At a robot's wrist, two air hoses and a cable must part, so that the gripper's lines can be changed without opening the arm.

Coordinates on the wrist's near wall: x forward, y up, z out from the wall.
- Threads in the wall: M6, 12 deep, at (178, -32) and (178, -56).
- The lines come from behind and go on forward.
- Two hose unions and one cable socket, each with an M16 x 1.5 thread for a panel. The unions' nuts are 19 mm across flats; the socket's body is 21 mm across and 52 long.
- The wrist's motor stands 39 mm behind the wall's plane and must stay clear.
- Room: z up to 70, x up to 280, y from -80 to 100.
- Someone may tug at a line with 200 N.
- Dusty shed; 300 a year.

The lines run along x and the wall lies along x too, so the panel must stand square to the wall. One bend does that. I cut the bracket from 4 mm S235 by laser, bend it once with 4 mm inside radius, and powder coat it.

The foot lies flat on the wall and takes the two M6 screws. The panel rises 52 mm from it, with its front at x = 252. The three 16.5 mm holes are 33 mm out from the wall, so that a spanner reaches every nut.

The unions are at y = -42 and -10. Their nuts are 22 mm over the corners, so 10 mm stays between them. The socket is at y = 52, well apart from the hoses.

A 200 N tug at 33 mm bends the panel with 6.6 N m. If only 40 mm of its width carried that, the stress would be about 60 MPa.

The part in build123d (millimetres):

```python
"""Hose bracket."""

from typing import NamedTuple
from build123d import *

LEAD_IN = 0.8
PITCH = {3: 0.5, 4: 0.7, 5: 0.8, 6: 1, 8: 1.25, 10: 1.5, 12: 1.75, 16: 2, 20: 2.5}
TAP_DRILL = {3: 2.5, 4: 3.3, 5: 4.2, 6: 5, 8: 6.8, 10: 8.5, 12: 10.2, 16: 14, 20: 17.5}


def top(z, x=0, y=0):
    return Pos(x, y, z)


def facing(origin, normal, x_dir=(1, 0, 0)):
    return Location(Plane(origin, x_dir, normal))


def outline(*points, plane=Plane.XY):
    """A polygon; a third number rounds that corner."""
    with BuildSketch(plane) as shape:
        Polygon(*[p[:2] for p in points], align=None)
        for p in points:
            if len(p) > 2:
                fillet(shape.vertices().sort_by_distance(p[:2])[0], p[2])
    return shape.sketch


def half_section(*points):
    """Radius and height, for a revolve about Z."""
    return outline(*points, plane=Plane.XZ)


class Holes(NamedTuple):
    """A pattern of holes in a face whose z points out of the metal."""
    face: Location
    spots: list
    d: float
    depth: float
    kind: str = "drill"  # drill, tap, ream, bore (a fit with a lead-in) or spot (a flat floor)
    through: bool = False
    sink: tuple = ()  # a counterbore's diameter and depth, or a countersink's diameter
    fine: float = 0  # the pitch, if it isn't the coarse one

    @property
    def pitch(self):
        return self.fine or PITCH[self.d]

    @property
    def drill(self):
        if self.kind == "ream":
            return round(self.d - (0.2 if self.d < 13 else 0.5), 1)
        return self.d if self.kind != "tap" else round(self.d - self.fine, 1) if self.fine else TAP_DRILL[self.d]

    @property
    def drilled(self):
        return self.depth + (3 * self.pitch if self.kind == "tap" else 2 * (self.kind == "ream")) * (not self.through)

    def at(self, lift=0):
        return [self.face * Pos(x, y, lift) for x, y in self.spots]

    def threads(self):
        return [thread(False, self.d, self.pitch, a.position, b.position) for a, b in zip(self.at(), self.at(-self.depth))]

    def cutter(self):
        r, core = self.d / 2, (self.d if self.kind == "ream" and self.d < 13 else self.drill) / 2
        if len(self.sink) == 2:
            mouth = [(self.sink[0] / 2, 0), (self.sink[0] / 2, -self.sink[1]), (r, -self.sink[1])]
        else:
            cone = self.sink[0] / 2 - r if self.sink else LEAD_IN * (self.kind == "bore")
            mouth = [(r + cone, 0), (r, -cone)] if cone else [(r, 0)]
        if self.through or self.kind in ("bore", "spot"):
            floor = [(r, -self.depth), (0, -self.depth)]
        else:
            floor = [(r, -self.depth), (core, -self.depth)] * (core < r) + [(core, -self.drilled), (0, -self.drilled - 0.6 * core)]
        return Solid.revolve(half_section((0, 0), *mouth, *floor).face(), 360, Axis.Z)


def thread(male, d, pitch, start, end):
    return {"male": male, "d": d, "pitch": pitch, "from": [round(v, 3) for v in start], "to": [round(v, 3) for v in end]}


def cut_holes(*patterns):
    for holes in patterns:
        cutter = holes.cutter()
        add([cutter.moved(place) for place in holes.at()], mode=Mode.SUBTRACT)


BULKHEAD_HOLE = 16.5
BRACKET_SCREWS = [(178, -32), (178, -56)]
BRACKET_THICK, BRACKET_RADIUS, BRACKET_BEND_AT, BRACKET_FLANGE = 4, 4, 252, 52
BRACKET_FLAT = BRACKET_BEND_AT - BRACKET_RADIUS - BRACKET_THICK
BRACKET_PLAN = ((166, -68), (BRACKET_FLAT, -68), (BRACKET_FLAT, 85), (226, 85), (226, -12), (166, -12))
BRACKET_PORTS, BRACKET_PORT_OUT = (-42, -10, 52), 33
BRACKET_HOLES = [Holes(top(BRACKET_THICK), BRACKET_SCREWS, 6.6, BRACKET_THICK, through=True),
                 Holes(facing((BRACKET_BEND_AT, 0, BRACKET_PORT_OUT), (1, 0, 0), (0, 1, 0)), [(y, 0) for y in BRACKET_PORTS], BULKHEAD_HOLE, BRACKET_THICK, through=True)]

low, high, bend = BRACKET_PLAN[0][1], BRACKET_PLAN[2][1], BRACKET_RADIUS + BRACKET_THICK
with BuildPart() as bracket:
    extrude(outline(*BRACKET_PLAN), BRACKET_THICK)
    extrude(outline((BRACKET_BEND_AT - bend - 2, 0), (BRACKET_BEND_AT, 0, bend), (BRACKET_BEND_AT, BRACKET_FLANGE), (BRACKET_BEND_AT - BRACKET_THICK, BRACKET_FLANGE),
                    (BRACKET_BEND_AT - BRACKET_THICK, BRACKET_THICK, BRACKET_RADIUS), (BRACKET_BEND_AT - bend - 2, BRACKET_THICK), plane=Plane.XZ.offset(-high)), high - low)
    cut_holes(*BRACKET_HOLES)

result = bracket.part
```
